Each end of a heavy travelling beam stands on a flat truck plate that rides on two guide blocks. The plate, 20 mm thick and at least 275 wide, needs stiffening lengthwise.

Datum: the plate's top, at the beam's centre line; forward is minus.

- Guide blocks: at −215 and +345. The front one carries up to 13 kN.
- The beam's foot and its cross plates end at ±155. The cross plates butt against this part's side and are welded to it.
- 6 mm end plates close the truck at −359 and +459. A rubber buffer strikes either one 24 above the datum, in line with this part, with 12 kN.
- A motor hood hangs down to 184 above the datum, between −158 and +158.
- Make 200 a year.

Two loads shape this piece: the front block pushing up ahead of the beam, and the buffer striking the truck's end.

At the beam's front edge the block's lever is 215 − 155 = 60, so the moment is 0.78 kN m. Even at its narrowest, 275, the truck plate alone would carry it at 43 MPa, but as a flat spring. A 12 mm rib on edge, 174 high, would carry it alone at 13 MPa and is far stiffer. That height holds from −175 to +175 and stays 10 below the hood.

From there the top slopes to 50 at both ends. The ends are not cut to nothing, because they back the thin end plates where the buffer strikes, 24 up: 12 kN on 12 x 50 is 20 MPa.

The rib is 818 long, filling the space between the end plates. It is laser-cut from S235 and welded in.

CAD program (CadQuery, mm):

```python
"""Truck rib."""

import cadquery as cq

WALL_TOP = 1560
BED_T = 20
BED_TOP = WALL_TOP + BED_T
RESIN_T = 3
RAIL_45 = dict(size=45, kg_m=10.4, block_g=3600, w=45, h=38, waist=33, pitch=105, screw=12, hole=14, head=20, sink=17, top=70, gap=9.5, block_w=86, block_l=171, steel=129, along=80, across=60, thread=10, deep=17)
SLIDE_T = 20  # truck, carriage and ram plates
TRUCK_FRONT = 1590
TRUCK_BACK = 2420
APRON_T = 6
Y_RAIL_Z = BED_TOP + RESIN_T
TRUCK_Z = Y_RAIL_Z + RAIL_45["top"] + RESIN_T
TRUCK_TOP = TRUCK_Z + SLIDE_T
BEAM_Y = 1800
BEAM_W = 310
BEAM_MID = BEAM_Y + BEAM_W / 2
TRUCK_RIB_T = 12
TRUCK_RIB_TOP = 1850


nose, tail, top = TRUCK_FRONT + APRON_T - BEAM_MID, TRUCK_BACK - APRON_T - BEAM_MID, TRUCK_RIB_TOP - TRUCK_TOP
rib = (
    cq.Workplane("YZ")
    .polyline([(nose, 0), (tail, 0), (tail, 50), (BEAM_W / 2 + 20, top), (-BEAM_W / 2 - 20, top), (nose, 50)])
    .close()
    .extrude(TRUCK_RIB_T / 2, both=True)
)

result = rib
```
